This shaft joins a fruit press's screw to its gear unit. One a press, 60 a year.

All lengths run from the end face of the screw's feed tube toward the drive. The tube is 100 mm outside, bored 83 mm for a depth of 72. A wall with a 74 mm hole stands at 12 to 32, and packing for a 70 mm shaft at 52 to 79. The gear unit's hollow shaft starts at 266. Its bore is 60 H7, chamfered to 65 at the mouth, with a keyway for an 18 x 11 mm key. A washer bears on a step 190 mm inside, and an M20 bolt through it draws the shaft in.

Torque is 2,000 N m, and 2,500 in a jam. Pressing pushes the shaft toward the gear unit with up to 25 kN. Juice reaches the packing.

Packing and gear bore settle the two main diameters, 70 and 60 mm. The step between them lies at 266 and takes the thrust: 25 kN on the ring from 65 to 69 mm is 59 MPa. Its 2 mm fillet fits inside the bore's chamfer.

I turn the shaft from 304 bar, since it runs in juice. A plug 82.9 mm across and 70 long keeps it in line in the tube, and an 88 mm collar gives the weld a seat.

The keyseat is milled 160 mm long and 7 deep. Beside it a 53 mm circle remains, with 86 MPa of shear in a jam. The key's flank in the hub sees 83 kN on 4 x 142 mm, or 147 MPa.

The 60 mm length is 185 mm, 5 short of the washer's step, so the bolt can pull the shoulder home. The M20 thread is 45 mm deep.

The model, in OpenSCAD:

```openscad
// Drive shaft.

$fn = 96;
eps = 0.01;

SHEET = 2;
PLATE_Y = 1260;
PLATE_T = 20;
PLATE_BACK = PLATE_Y + PLATE_T;
GEAR_Y = PLATE_BACK + SHEET;
HOLLOW_Y = GEAR_Y - 4;
FEED_Y = 1012;
FEED_SOCKET = 83;
PLUG_L = 70;
PLUG_D = FEED_SOCKET - 0.1;
COLLAR_D = 88;
COLLAR_L = 9;
SHOULDER_R = 2;
JOURNAL_D = 70;
DRIVE_D = 60;
DRIVE_L = 185;
DRIVE_KEY = [18, 11, 160, 7];  // DIN 6885 key: width, height, length, seat depth
END_TAP_L = 45;
END_HOLE_L = 55;

shoulder = HOLLOW_Y - FEED_Y;
end = shoulder + DRIVE_L;

// A round piece about z from the [diameter, z] corners of its section.
module turned(profile) {
    rotate_extrude()
        polygon([for (p = profile) [p[0] / 2, p[1]]]);
}

// A round-ended parallel key along z, standing on x = 0.
module key(size) {
    width = size[0];
    height = size[1];
    length = size[2];
    hull()
        for (side = [-1, 1])
            translate([0, 0, side * (length - width) / 2])
                rotate([0, 90, 0])
                    cylinder(d = width, h = height);
}

// From the gear end; z = 0 is the feed tube's end.
function drive_shaft_profile() =
    let (d = DRIVE_D - 0.03)
    concat(
        [[d - 4, end], [d, end - 2]],
        // fillet between the drive seat and the shoulder
        [for (a = [180 : 5 : 270])
            [d + 2 * SHOULDER_R * (1 + cos(a)), shoulder + SHOULDER_R * (1 + sin(a))]],
        [[JOURNAL_D - 1, shoulder], [JOURNAL_D, shoulder - 1],
         [JOURNAL_D, COLLAR_L], [COLLAR_D, COLLAR_L], [COLLAR_D, 0],
         [PLUG_D, 0], [PLUG_D, 2 - PLUG_L], [PLUG_D - 4, -PLUG_L]]
    );

DRIVE_KEY_AT = [DRIVE_D / 2 - DRIVE_KEY[3], 0, shoulder + DRIVE_L / 2];

difference() {
    turned(concat([[0, end]], drive_shaft_profile(), [[0, -PLUG_L]]));

    // M20
    translate([0, 0, end - END_HOLE_L])
        cylinder(d = 17.5, h = END_HOLE_L + eps);
    translate([0, 0, end - END_TAP_L])
        cylinder(d = 20, h = END_TAP_L + eps);

    translate(DRIVE_KEY_AT)
        key(DRIVE_KEY);
}
```
